A lathe's chip drawer is a trough of 2 mm sheet, 1,766 mm long and open at both ends; this part closes one end and gives a gloved hand its hold when the full drawer is pulled out lengthwise. Seen along the trough, with its lower rear corner as datum, the outside goes 142 mm straight up at the rear and 232 mm forward along the floor, then slopes up to a front edge 300 mm forward and 129 mm high, with outside bend radii of 4 mm; the fixed pan around it leaves 0.5 mm beside the walls and is open at the end where the drawer is pulled out. Wet steel chips may clog the drain slots in the floor, and the coolant must then escape before it reaches the front edge. Two per machine make 800 a year.

The pan leaves just 0.5 mm, so the plate follows the trough's outside exactly, with the same 4 mm corners, and covers the sheet's ends without standing out. It is flat, without flanges, and the same piece fits either end.

One slot of 120 x 32 mm does two jobs. It takes four gloved fingers, and at least 21 mm of sheet remains above it to pull on. Its lower edge lies 81 mm above the trough's underside, so if the floor's slots clog, coolant runs out there at the pan's open end, 48 mm below the front edge.

The plate is 2 mm DC01 like the trough, which suits the weld between them. Laser cutting gives the outline and the slot in one step, and powder coating after welding protects it from the coolant.

The part in FreeCAD (millimetres):

```python
"""Chip drawer end.

Drawn from the machine's datum, with y to the rear and z up: the trough's lower rear corner lies at y = 366.5, z = 278.
"""

import FreeCAD as App
import Part
from FreeCAD import Vector

SHEET = 2  # trough and plate; the trough's inside bend radius is one thickness
HEAVY_SHEET = 3  # the fixed pan
SEAM = 461
BED_FRONT = 370
TANK_TOP = 255
PAN_FLOOR = TANK_TOP + 20
PAN_DRAIN_Y = 233
DRAWER_TOP = 420
DRAWER_PLAY = 0.5


def beside(a, b, c, first, second):
    """Where lines meet that lie first to the left of a-b and second to the left of b-c."""
    a, b, c = Vector(*a), Vector(*b), Vector(*c)
    p, q = (b - a).normalize(), (c - b).normalize()
    point = b + (q * first - p * second) * (1 / p.cross(q).z)
    return point.x, point.y


def slot(length, width, y, z):
    """A slot along y, through the sheet."""
    r = width / 2
    h = length / 2 - r
    a, b = Vector(0, y - h, z - r), Vector(0, y + h, z - r)
    c, d = Vector(0, y + h, z + r), Vector(0, y - h, z + r)
    edges = [
        Part.LineSegment(a, b).toShape(),
        Part.Arc(b, Vector(0, y + h + r, z), c).toShape(),
        Part.LineSegment(c, d).toShape(),
        Part.Arc(d, Vector(0, y - h - r, z), a).toShape(),
    ]
    return Part.Face(Part.Wire(edges)).extrude(Vector(SHEET, 0, 0))


def pan_line():
    """The outside of the fixed pan, from its front edge to its rear one."""
    return [(6, SEAM - 9), (64, 405), (132, PAN_FLOOR), (BED_FRONT, PAN_FLOOR), (BED_FRONT, SEAM - 6)]


def drawer_line():
    path, gaps = pan_line(), [HEAVY_SHEET + DRAWER_PLAY * (k != 2) for k in range(4)]
    knee, *bends = (beside(*path[k:k + 3], *gaps[k:k + 2]) for k in range(3))
    return [knee, *bends, (bends[-1][0], DRAWER_TOP)]


points = [Vector(0, y, z) for y, z in drawer_line()]
end = Part.Face(Part.makePolygon(points + points[:1])).extrude(Vector(SHEET, 0, 0))

# the two bends along the drawer's floor
bends = [e for e in end.Edges
         if e.BoundBox.XLength > SHEET / 2 and e.CenterOfMass.z < PAN_FLOOR + 2 * HEAVY_SHEET]
end = end.makeFillet(2 * SHEET, bends)

end = end.cut(slot(120, 32, PAN_DRAIN_Y, DRAWER_TOP - 45))  # hand hole, and overflow

result = end
Part.show(result)
```
